- Function: clamps a chuck sleeve onto a hollow spindle and leads vacuum into the chuck.
- Datum: sleeve's front face and axis, positive into the spindle.
- Chuck bore: 20 mm, engaged from 0 to −48 mm; 17.5 × 1.5 O-ring at −37 mm.
- Sleeve: 16 mm socket, 10 mm deep, mouth opened to 17.2 mm; a 13.5 × 1.5 O-ring seals here at 4.5 mm.
- Shaft: begins at 11 mm; M14 thread, 24 mm deep, in stainless steel.
- Tightened to 15 N m from the front, the only side in reach, and removed at each seal change.
- Knock: 300 N sideways at −48 mm.
- Rinse water, no acids; 0.8 bar vacuum inside.
- One per spindle, 150 spindles a year.

Repeated removal from a stainless thread risks galling, so the tip is brass C360, which also turns easily in small batches.

The knock bends the joint with 300 × 0.048 = 14.4 N m. Tightening gives about 15 / (0.2 × 0.014) = 5.4 kN. The shoulder seats on a ring from 17.2 to 19.3 mm, which opens only at 5,400 × (19.3² + 17.2²) / (8 × 19.3) = 23 N m. It stays closed.

A 15.96 mm pilot centres the tip in the socket. Two grooves, with floors 1.25 mm below the bores around them, give the 1.5 mm cords their squeeze. The nose tapers to 17 mm to enter the chuck. The body behind it is 19.9 mm, since at 20 mm, the same as the chuck's bore, it would have no clearance to slide in. The floor of its O-ring groove is at 17.5 mm, counted from the chuck's bore, so the clearance takes nothing from the squeeze.

Air passes through a 6 mm bore. At the front is an 8 mm hexagon, broached 10 mm deep; its 8.2 mm pilot hole goes 14 mm deep, so the chips have somewhere to go. The key fits inside the tip and leaves its sealing surface untouched.

CAD program (CadQuery, mm):

```python
"""Tip."""

import math

import cadquery as cq

LEAD_IN, EDGE = 0.5, 0.3
SLIP = 0.04
THIN_GROOVE_W = 2
THIN_GROOVE_DEPTH = 1.25
SOCKET_D = 16
TIP_THREAD = 14
CHUCK_BORE = 20  # the body slides in with 0.1 of clearance, and its O-ring groove is counted from this bore
TIP_D, TIP_L, TIP_END_D, TIP_LEAD_L = 19.9, 48, 17, 3.5
TIP_RING_AT, TIP_LINE_AT, TIP_LINE_W, TIP_LINE_DEPTH = 37, 43, 1, 0.5  # ahead of the shoulder
TIP_PILOT_L, TIP_PILOT_RING_AT, TIP_NECK_D, TIP_NECK_L, TIP_STEM_L = 9, 4.5, 11.2, 4, 31
TIP_BORE, TIP_HEX, TIP_HEX_L, TIP_HEX_PILOT, TIP_HEX_PILOT_L = 6, 8, 10, 8.2, 14

# Both outlines, front to rear, as (diameter, z) with their chamfers worked in
TIP_OUTSIDE = [
    (TIP_END_D, -TIP_L),
    (TIP_D, TIP_LEAD_L - TIP_L),
    (TIP_D, -EDGE),
    (TIP_D - 2 * EDGE, 0),
    (SOCKET_D - SLIP, 0),
    (SOCKET_D - SLIP, TIP_PILOT_L - LEAD_IN),
    (SOCKET_D - SLIP - 2 * LEAD_IN, TIP_PILOT_L),
    (TIP_NECK_D, TIP_PILOT_L),
    (TIP_NECK_D, TIP_PILOT_L + TIP_NECK_L - 1.4),
    (TIP_THREAD, TIP_PILOT_L + TIP_NECK_L),
    (TIP_THREAD, TIP_STEM_L - 1.4),
    (TIP_THREAD - 2 * 1.4, TIP_STEM_L),
]
TIP_INSIDE = [
    (TIP_HEX_PILOT, -TIP_L),
    (TIP_HEX_PILOT, TIP_HEX_PILOT_L - TIP_L),
    (TIP_BORE, TIP_HEX_PILOT_L - TIP_L + 0.4),
    (TIP_BORE, TIP_STEM_L),
]
TIP_GROOVES = [
    (TIP_D, TIP_LINE_DEPTH, -TIP_LINE_AT, TIP_LINE_W),
    (CHUCK_BORE, THIN_GROOVE_DEPTH, -TIP_RING_AT, THIN_GROOVE_W),
    (SOCKET_D, THIN_GROOVE_DEPTH, TIP_PILOT_RING_AT, THIN_GROOVE_W),
]  # in which diameter, depth, middle, width

tip = (
    cq.Workplane("XZ")
    .polyline([(d / 2, z) for d, z in TIP_OUTSIDE + TIP_INSIDE[::-1]])
    .close()
    .revolve(360, (0, 0, 0), (0, 1, 0))
)

for d, depth, middle, width in TIP_GROOVES:
    groove = (
        cq.Workplane("XY", origin=(0, 0, middle - width / 2))
        .circle((d + 1) / 2)
        .circle(d / 2 - depth)
        .extrude(width)
    )
    tip = tip.cut(groove)

# socket for an 8 mm key
hex_socket = (
    cq.Workplane("XY", origin=(0, 0, -TIP_L))
    .polygon(6, TIP_HEX / math.cos(math.pi / 6))
    .extrude(TIP_HEX_L)
)
tip = tip.cut(hex_socket)

result = tip
```
